The foot of a damper's steel tube, 43 mm in bore and 47.5 mm outside, needs a permanent gas-tight closure. The damper is charged with nitrogen through it, by a needle that pierces a rubber plug 9.5 mm in diameter and 6 mm long; a hollow M10 × 1 screw, 5 mm long, then keeps that plug pressed 0.2 mm endwise. Pressure reaches 65 bar, and the finished joint must pass through an M50 × 1.5 internal thread. Quantity: 4,000 a year.

A weld is the simplest permanent seal, so the cap is S355 like a weldable tube, turned from bar. A 42.8 mm spigot, 8 mm long, centres it in the bore. The rim is 47.5 mm, and its 1.5 mm bevel forms half of a vee for a flush TIG weld. That clears the thread's 48.4 mm crests.

At 65 bar the gas pushes with 6.5 × 1,452 = 9.4 kN. On a weld 1.5 mm deep and 46 mm in mean diameter, that is 44 MPa.

The plug's pocket is 9 mm across, so its wall grips the rubber all round and closes the needle's track. It is also the tapping size for the screw. Under it a 3 mm floor with a 2 mm hole lets the needle through. The 7.5 mm of thread leaves the screw sunk below the 15 mm cap's outer face. Zinc plating follows welding.

CAD program (CadQuery, mm):

```python
"""Base cap."""

import cadquery as cq

CAP_D = 47.5
BORE = 43
WELD_BEVEL = 1.5
BASE_SPIGOT, BASE_L, BASE_FLOOR, NEEDLE_HOLE = 8, 15, 3, 2
PLUG_SCREW_D = 10
PLUG_PITCH = 1
PLUG_THREAD_L = 7.5

spigot, pocket = BORE - 0.2, PLUG_SCREW_D - PLUG_PITCH

flange = (
    cq.Workplane("XY", origin=(0, 0, BASE_SPIGOT))
    .circle(CAP_D / 2)
    .extrude(BASE_L - BASE_SPIGOT)
    .faces("<Z").chamfer(WELD_BEVEL)
    .faces(">Z").chamfer(1)
)

cap = (
    cq.Workplane("XY")
    .circle(spigot / 2)
    .extrude(BASE_SPIGOT)
    .faces("<Z").chamfer(0.5)
    .union(flange)
    .faces(">Z").workplane(origin=(0, 0, 0)).hole(PLUG_SCREW_D, PLUG_THREAD_L)
    .faces(">Z").workplane(origin=(0, 0, 0)).hole(pocket, BASE_L - BASE_FLOOR)
    .faces(">Z").workplane(origin=(0, 0, 0)).hole(NEEDLE_HOLE)
    .faces(">Z").edges(cq.selectors.RadiusNthSelector(0)).chamfer(0.3)
)

result = cap
```
